- Job: close the lower edge of an electronics case's side opening, and come away by hand tools so that a battery drawer can pass.
- It sits between two posts, 30 mm square and 475 mm apart, with its outer face flush with theirs.
- Datum: the middle of the rail's length and height; forward and up are positive.
- One M6 × 45 screw comes through each 30 mm post, 7 mm below the middle.
- Sheets are held to the outer face by M4 screws. Above the middle, at +7 mm: ±190 mm along. Below it, at −7 mm: +190, +17.5 and −105.5 mm.
- The same piece must serve the left and the right side of the vehicle.
- Load: a few kilograms of sheet. Outdoors, with dust and showers.
- Four a year.

The rail needs good threads in its ends and sides more than it needs strength. A thin tube has no metal for an end thread, so I use solid 30 mm square bar in 6061-T6, which also matches the posts' width. It is sawn to 474 mm, then drilled and tapped in a jig.

A 475 mm rail fills the 475 mm between the posts and leaves no play, so paint or a little weld distortion keeps it from going in or coming out by hand. Mine is therefore 0.5 mm shorter at each end. I ask the posts' designer to have them welded against a 475 mm spacer. Once the rail is in place, slotted shims go between its ends and the posts, picked to fill whatever gap paint and welding have left.

Each end has an M6 thread 17 mm deep, 7 mm below the middle. The 45 mm screw uses 14.5 mm of it after passing the post and 0.5 mm of shims. Two screws therefore free the whole rail.

The M4 threads are 8 mm deep. I cut the pattern in both side faces, because the face that looks outward on the left looks inward on the right. With their drill run-out, opposite holes reach 9.4 mm each and don't meet in 30 mm. A sixth thread in each face, at −190 mm in the lower row, stays empty.

The part in build123d (millimetres):

```python
"""Door rail. The lower side rail, which is unscrewed to let the battery drawer out.

The origin is the middle of the bar; z runs forward along it, and y is up.
"""

from types import SimpleNamespace as Sizes
from build123d import *

PITCH = {3: 0.5, 4: 0.7, 5: 0.8, 6: 1, 8: 1.25, 10: 1.5, 12: 1.75, 16: 2, 20: 1.5}  # ISO coarse threads; M20 x 1.5 is that of cable glands
CORE = {3: 2.5, 4: 3.3, 5: 4.2, 6: 5, 8: 6.8, 10: 8.5, 12: 10.2, 16: 14, 20: 18.5}  # tap drills
CROSS = Sizes(box=(80, 80, 5), half=700, y=(650, 1105))
CASE = Sizes(box=(30, 30, 4), x=500, y=(625, 1130), top=1085, low=475, floor=2, side_screw_z=400, ledge=6, trays=((640, 60), (860, 30)), tray=(960, 460, 5), edge=15, skirt=(830, 312))
DOWN = (Align.CENTER, Align.CENTER, Align.MAX)
FLIP = Rot(180, 0, 0)


def frame(origin=(0, 0, 0), z=(0, 0, 1), x=None):
    return Plane(origin=origin, x_dir=x, z_dir=z).location


def holes(spots, d, depth):
    """Holes that go down from each spot."""
    with Locations(*spots):
        Cylinder(d / 2, depth, align=DOWN, mode=Mode.SUBTRACT)


def tapped(spots, m, depth):
    """Blind threads, with the tap drill's run-out under them."""
    holes(spots, m, depth)
    holes(spots, CORE[m], depth + 2 * PITCH[m])


def span(a, b):
    return abs(b - a)


def middle(a, b):
    return (a + b) / 2


CROSS_FACES = [(y - CROSS.box[0] / 2, y + CROSS.box[0] / 2) for y in CROSS.y]
CASE_Y, CASE_BAR = middle(*CASE.y), CASE.box[0]
CASE_IN = (2 * CASE.x - CASE_BAR, span(*CASE.y) - CASE_BAR)  # between the posts
PANEL_INSET = 7  # of the panels' screws from a rail's middle
END_GAP = 0.5  # between each end and its post, so that the rail goes in by hand; shims fill it
SKIRT_Y = (CASE.skirt[0], CROSS_FACES[1][0] - 2)

half, long = CASE_BAR / 2, CASE_IN[1] - 2 * END_GAP
places = [(k * PANEL_INSET, e * 0.4 * CASE_IN[1]) for k in (-1, 1) for e in (-1, 1)] + [(-PANEL_INSET, CASE_Y - y) for y in (SKIRT_Y[0] + 30, SKIRT_Y[1] - 80)]
with BuildPart() as rail:
    Box(CASE_BAR, CASE_BAR, long)
    tapped([frame((s * half, y, z), (s, 0, 0)) for s in (-1, 1) for y, z in places], 4, 8)
    tapped([Pos(0, -PANEL_INSET, long / 2), Pos(0, -PANEL_INSET, -long / 2) * FLIP], 6, 17)

result = rail.part
```
